This is the driven arm of a desk robot's loader, 3,000 a year. Points are (forward, up) in mm from its pivot, with the scoop floor level. Lowered, the arm sits 12° nose-down; it lifts 120° from there.

A servo turns it through a cross horn on its outer face: hub 7 across, four 1.2 tapping screws at 8 radius, the horn upright when lowered. Stall torque is 160 N mm. An M3 crossbar to the other arm sits at (79, -38).

Two scoop plates, 3 ±0.15 thick, tab in. The floor's underside is at -56, tab from 80 to 93, its lip, bevelled from below to 0.1 thick, at (125.3, -53). The back's front face rises from (81, -53), leaning 30° forward, tab 6 to 20 up it.

A 60 mm tyre runs in the arm's plane, centred at (8, -47.4) when lowered. The table then passes under the lip, 12° to the floor.

The tyre decides the shape. A straight lever to the scoop would pass about 34 mm from the wheel's centre, only 4 mm off the tread. So the arm runs forward from a root of 11 mm radius, which stays at least 5 mm clear of the tyre over the whole swing, and then drops in a leg about 12 mm wide.

At the foot it widens into a cheek that holds both scoop plates and runs forward beside the floor, guarding the lip's corners. The cheek's underside stays about 0.7 mm off the table.

It is laser cut from 3 mm acrylic. The beam is about 11 mm deep, so stall torque gives 160/(3 x 11²/6) = 2.6 MPa. Slots are 3.25 wide for the thickest sheet. The horn's hub enters a 7.25 mm hole. Each horn screw takes 160/(4 x 8) = 5 N, in 1 mm pilots drilled in a jig after cutting.

The model, in build123d:

```python
"""Right arm."""

from math import cos, radians, sin
from build123d import *

SHEET = 3  # extruded acrylic to ISO 7823-2, 2.85 to 3.15
PLAY = 0.25  # of a tab in its slot: 0.1 on the thickest sheet, 0.4 on the thinnest
RELIEF_R = 0.5  # in the corners of every slot
M3_HOLE = 3.3
ARM_DROP = 12  # below the pose in which the scoop's floor is level
ROOT_R = 11
SCOOP_Z = -56
SCOOP_REAR = 78
BACK_Y = 81
BACK_LEAN = 30
BACK_FOOT = (BACK_Y, SCOOP_Z + SHEET)
FLOOR_TABS, BACK_TABS = [(2, 15)], [(6, 20)]
CROSSBAR = (79, -38)
CHEEK = [(72, -36, 20), (75, -59.5, 3), (92, -59.5, 10), (125, -52, 1.5), (124, -47, 2), (98, -26, 6), (80.5, -26, 4)]  # guards the lip's corners
ARM_OUTLINE = [(-ROOT_R, 0, 0), (ROOT_R, 0, 0), (ROOT_R, 10, 7), (52.5, 5.5, 4), *CHEEK, (61, 16, 12), (-ROOT_R, 23, 17)]
HORN_HUB = 7
HORN_SCREW_R = 8
HORN_PILOT = 1
HORN_PILOTS = [(HORN_SCREW_R * cos(radians(ARM_DROP + a)), HORN_SCREW_R * sin(radians(ARM_DROP + a))) for a in range(0, 360, 90)]


def rounded(corners):
    """A polygon through (u, v, radius) with each corner rounded."""
    with BuildSketch(mode=Mode.PRIVATE) as shape:
        with BuildLine():
            Polyline([c[:2] for c in corners], close=True)
        make_face()
        for u, v, radius in corners:
            if radius:
                fillet(shape.vertices().sort_by_distance((u, v, 0))[0], radius)
    return shape.sketch


def slots(origin, angle, tabs):
    """Slots for a cross plate whose underside leaves origin at that angle, with relieved corners."""
    inset = 1.4 * RELIEF_R
    with BuildSketch(mode=Mode.PRIVATE) as shape:
        with Locations(Location(origin, angle)):
            for start, end in tabs:
                with Locations(((start + end) / 2, SHEET / 2)):
                    Rectangle(end - start + PLAY, SHEET + PLAY)
                    with GridLocations(end - start + PLAY - inset, SHEET + PLAY - inset, 2, 2):
                        Circle(RELIEF_R)
    return shape.sketch


def arm_plate(hub_hole):
    with BuildPart() as arm:
        with BuildSketch():
            add(rounded(ARM_OUTLINE))
            Circle(ROOT_R)
            Circle(hub_hole / 2, mode=Mode.SUBTRACT)
            with Locations(CROSSBAR):
                Circle(M3_HOLE / 2, mode=Mode.SUBTRACT)
            add(slots((SCOOP_REAR, SCOOP_Z), 0, FLOOR_TABS), mode=Mode.SUBTRACT)
            add(slots(BACK_FOOT, 90 - BACK_LEAN, BACK_TABS), mode=Mode.SUBTRACT)
        extrude(amount=SHEET)
    return arm.part


with BuildPart() as arm:
    add(arm_plate(HORN_HUB + PLAY))
    with Locations(*HORN_PILOTS):
        Hole(HORN_PILOT / 2)

result = arm.part
```
